Rubber flaps hang across the front of a flail mower's hood to stop stones. Screws alone would tear out of the rubber, so each flap needs a clamp along its top edge.

- Flap: 5 mm rubber, 728 mm wide. Its top edge is 11 mm above the row of holes.
- Five 9 mm holes lie on that row: one in the middle, the others 173 and 346 mm either side.
- Button-head M8 × 25 screws, heads 14 mm across, pass through clamp, rubber and a 3 mm steel sheet into lock nuts.
- Grass drags on the flap all day and stones strike it.
- Worn flaps are changed, and the clamp is used again.
- Two per machine, 300 a year.

Only a stiff bar can press the rubber between screws that are 173 mm apart. I make it a flat strip 3 mm thick and 22 mm wide, as long as the flap, 728 mm. The width reaches 11 mm either side of the holes, so the strip ends level with the rubber's top edge.

The five 9 mm holes match the flap's. They leave 6.5 mm of steel above and below, and the outer ones lie 18 mm from the ends, so the corners of the rubber are held too.

The strip is laser-cut from S355 and powder-coated. It needs no bend: the steel sheet behind backs it up. Its corners are rounded to 3 mm so that they don't cut the rubber. Strip, rubber and sheet make 11 mm, which leaves 14 mm of screw for the nut.

CAD program (CadQuery, mm):

```python
"""Flap strip."""

import cadquery as cq

CLEAR = {3: 3.4, 4: 4.5, 5: 5.5, 6: 6.6, 8: 9, 10: 11, 12: 13, 16: 17}
HEAD_HALF = 378
FLAP_BOLTS = [173 * k for k in range(-2, 3)]
STRIP_W = 22
STRIP_T = 3

FLAP_HOLES = [(y, 0) for y in FLAP_BOLTS]

result = (
    cq.Workplane("XY")
    .box(2 * (HEAD_HALF - 14), STRIP_W, STRIP_T, centered=(True, True, False))
    .edges("|Z")
    .fillet(3)
    .cut(cq.Workplane("XY").pushPoints(FLAP_HOLES).circle(CLEAR[8] / 2).extrude(STRIP_T))
)
```
